- Keeps dust and airborne germs out of a water sample while it is drawn through a filter below.
- Sits on a round cup: 73 mm outside, 71 mm inside, with a plain level rim.
- Air must come in as the sample leaves, about 5 mL a second, but not straight down from above.
- Lifted and put back with one gloved hand, dozens of times a day. It must stay put by itself and not jam.
- The next cup's axis is 105 mm away, and fingers need room between the two.
- Wiped with 70% ethanol; steam at 121 °C.
- 3,000 a year.

Weight is the simplest way to hold a lid that comes off so often. Turned from 304, with a 1.5 mm top and a 2.5 mm skirt wall, it weighs just under 90 g and needs no catch.

The 74 mm bore leaves 0.5 mm all round the cup, so the lid drops on without jamming. The skirt reaches 6.5 mm down over the rim. At 79 mm outside, two neighbouring lids stand 26 mm apart, enough for fingers.

A flat top on a level rim would close off the air. Three 4 mm cuts, centred over the rim, therefore run up the inside of the skirt and 0.6 mm into the top. Air goes up under the skirt and over the rim, so dust has no straight way in. Together they give about 3 x 4 x 0.6 = 7 mm², and 5 mL a second passes at only 0.7 m/s. The handled edges have 0.5 mm chamfers, and the outside is polished.

CAD program (CadQuery, mm):

```python
"""Lid."""

import cadquery as cq

EDGE = 0.5  # chamfer on handled edges
CUP_D = 73
CUP_T = 1
LID_D, LID_H, LID_BORE, LID_T = 79, 8, 74, 1.5
VENTS, VENT_D, VENT_DEPTH = 3, 4, 0.6  # inside the lid: they let air in over the rim
VENT_R = (CUP_D - CUP_T) / 2

rim = cq.Workplane("XY", origin=(0, 0, LID_T - LID_H))

bore = rim.circle(LID_BORE / 2).extrude(LID_H - LID_T)
vents = (
    rim.polarArray(VENT_R, 0, 360, VENTS)
    .circle(VENT_D / 2)
    .extrude(LID_H - LID_T + VENT_DEPTH)
)

lid = (
    rim.circle(LID_D / 2)
    .extrude(LID_H)
    .cut(bore)
    .faces("<Z or >Z")
    .edges()
    .chamfer(EDGE)
    .cut(vents)
)

result = lid
```
